Three fixed posts carry a cap plate over the middle of a turntable. The cap stops an exercise seat from turning, but bears none of its weight. Heights are from the base plate's top face.

- The posts stand on a 45 mm radius round the turntable's axis.
- Base plate: at each post a socket 16 mm across and 2.5 mm deep, and an M8 screw from below that reaches up to 17 mm.
- Cap plate: underside at 130 mm, with the same sockets. Its M8 screws reach down to 117 mm.
- Load: a twist of 20 N m about the axis, shared by three, or 148 N sideways on each post.
- Other posts revolve round these, their inner edges 85 mm from the axis. The turntable's smooth bore, 75 mm in radius, turns round their lower ends. A finger gap of 25 mm is the aim; report what is left.
- Dry indoor use. 15 a year.

The posts set the cap's height and keep it square, so the length between shoulders matters most: 130 mm. Each end has a spigot 15.9 mm across and 2 mm long. It centres the post in its 16 mm socket and stops 0.5 mm short of the floor, so the shoulder always seats first. An M8 thread 23 mm deep at each end takes either screw with room to spare.

I turn them from 30 mm bright 6061-T6 bar, whose surface needs no further work. The bar gives a broad shoulder on both plates. Held at both ends, it sees 148 N × 65 mm / 2,650 mm³, about 4 MPa.

Finger room sets the bar's size: 85 − 45 − 15 = 25 mm to the revolving posts, which close on a finger as they pass. That meets the aim; 35 mm bar would leave 22.5 mm and miss it by 2.5 mm. The turntable's bore still misses the aim, with 75 − 45 − 15 = 15 mm left; being smooth it doesn't close on a finger, but it can drag one in. So I ask the base plate's designer for a fixed sleeve, 146 mm across, on that plate round all three posts, level with the bore's top and no higher. It leaves 75 − 73 = 2 mm to the bore, too little for a finger to enter. The turntable must not run without it.

The part in FreeCAD (millimetres):

```python
"""Inner post."""

from math import cos, radians, sin
import FreeCAD as App
import Part
from FreeCAD import Vector

UP = Vector(0, 0, 1)
DOWN = Vector(0, 0, -1)
PITCH = {2.5: 0.45, 3: 0.5, 4: 0.7, 5: 0.8, 6: 1, 8: 1.25, 10: 1.5, 12: 1.75}
TAP_DRILL = {2.5: 2.05, 3: 2.5, 4: 3.3, 5: 4.2, 6: 5, 8: 6.8, 10: 8.5, 12: 10.2}
DRILL_ANGLE = 140
PILOT_PLAY = 0.1
PILOT_H = 2
INNER_POST_THREAD = (8, 23)
INNER_POST_D = 30  # leaves a finger gap of 25 to the revolving posts
INNER_POST_L = 130
INNER_SPIGOT_D = 16


def point_length(d):
    return d / 2 * cos(radians(DRILL_ANGLE / 2)) / sin(radians(DRILL_ANGLE / 2))


def drilled_depth(size, depth):
    return depth + 3 * PITCH[size]


def drill(shape, point, way, d, depth):
    """A blind hole that ends in the drill's point, from a point along the given way."""
    shape = shape.cut(Part.makeCylinder(d / 2, depth, point, way))
    return shape.cut(Part.makeCone(d / 2, 0, point_length(d), point + way * depth, way))


def tap(shape, point, way, size, depth):
    """A blind tapped hole."""
    shape = drill(shape, point, way, TAP_DRILL[size], drilled_depth(size, depth))
    return shape.cut(Part.makeCylinder(size / 2, depth, point, way))


def turned(profile):
    """Revolves an outline of (radius, z) about z."""
    points = [Vector(x, 0, z) for x, z in profile]
    face = Part.Face(Part.makePolygon(points + points[:1]))
    return face.revolve(Vector(0, 0, 0), UP, 360)


spigot, r = (INNER_SPIGOT_D - PILOT_PLAY) / 2, INNER_POST_D / 2
foot = [(0, -PILOT_H), (spigot - 0.5, -PILOT_H), (spigot, 0.5 - PILOT_H), (spigot, 0), (r - 0.5, 0), (r, 0.5)]
part = turned(foot + [(x, INNER_POST_L - z) for x, z in reversed(foot)])
part = tap(part, Vector(0, 0, INNER_POST_L + PILOT_H), DOWN, *INNER_POST_THREAD)
part = tap(part, Vector(0, 0, -PILOT_H), UP, *INNER_POST_THREAD)

result = part
Part.show(result)
```
